We need the undriven running wheel for a trolley that hangs from an IPE 180 beam. It rolls on top of the lower flange, which is 91 mm wide and 8 mm thick; the web is 5.3 mm with 9 mm root radii.

Measured outward from the beam's centreline:
- the wheel's bearing, 25 × 52 × 20.6, lies from 25 to 45.6 mm and must be held both ways;
- the fixed axle is up to 40 mm thick beyond the bearing;
- the trolley's side plate begins at 72 mm.

The axle's centre is 62.5 mm above the running surface, and the next wheel's is 170 mm along the rail. The wheel must also guide the trolley, with about 2 mm of play to the flange's edge. It carries 5 kN at 18 m/min in a damp barn with ammonia. We need 240 a year.

The axle height fixes a 125 mm tread. It is 30 mm wide, from 17.5 mm off the centreline, clear of the root radius that ends at 11.65, to 2 mm past the flange's edge. There a guiding flange of 150 mm begins. It hangs 4.5 mm below the 8 mm beam flange, leaves 20 mm to the next wheel if that is alike, and ends 6.5 mm short of the side plate.

I turn it from 42CrMo4 and harden it. Contact pressure is only about 330 MPa (5 kN on 27 mm of width), so the hardness is for wear. The outer ring turns under load and would creep in a loose bore, so the seat is ground to 51.98 mm for a press fit. A shoulder with a 45 mm bore stops the bearing on one side and clears the axle by 2.5 mm. A circlip in a 55 × 2.15 groove holds the other. Blackening gives light rust protection without adding to the seat.

CAD program (CadQuery, mm):

```python
"""Plain wheel. It turns about z; z = 0 is its face toward the beam's web, 17.5 mm off the beam's centreline, and z runs outward."""

import cadquery as cq

LEAD_IN = 1
TIGHT = 0.02  # N7, for an outer ring that turns under load; shoulder and circlip hold it along its axis
TREAD_D = 125
TREAD_W = 30
RIM_W = 18
MODULE = 3
WHEEL_TEETH = 48
RIM_D = MODULE * (WHEEL_TEETH + 2)
BALL_OD = 52
BALL_W = 20.6
BALL_SUNK = 7.5
WHEEL_BORE = 45
BORE_CLIP = (55, 2.15, 2)


def turned(*contours):
    """Revolves contours of (diameter, z) about z."""
    points = [(d / 2, z) for contour in contours for d, z in contour]
    return cq.Workplane("XZ").polyline(points).close().revolve(360, (0, 0), (0, 1))


WHEEL_W = TREAD_W + RIM_W
WHEEL_OUTSIDE = [(TREAD_D - 2 * LEAD_IN, 0), (TREAD_D, LEAD_IN), (TREAD_D, TREAD_W), (RIM_D - 2 * LEAD_IN, TREAD_W), (RIM_D, TREAD_W + LEAD_IN),
                 (RIM_D, WHEEL_W - LEAD_IN), (RIM_D - 2 * LEAD_IN, WHEEL_W)]
WHEEL_SEAT = BALL_OD - TIGHT
WHEEL_INSIDE = [(WHEEL_SEAT + 2 * LEAD_IN, 0), (WHEEL_SEAT, LEAD_IN), (WHEEL_SEAT, BALL_SUNK + BALL_W), (WHEEL_BORE, BALL_SUNK + BALL_W), (WHEEL_BORE, WHEEL_W)]

clip_groove = cq.Workplane("XY").workplane(offset=BALL_SUNK).circle(BORE_CLIP[0] / 2).extrude(-BORE_CLIP[1])
wheel = turned(WHEEL_OUTSIDE, WHEEL_INSIDE[::-1]).cut(clip_groove)

result = wheel
```
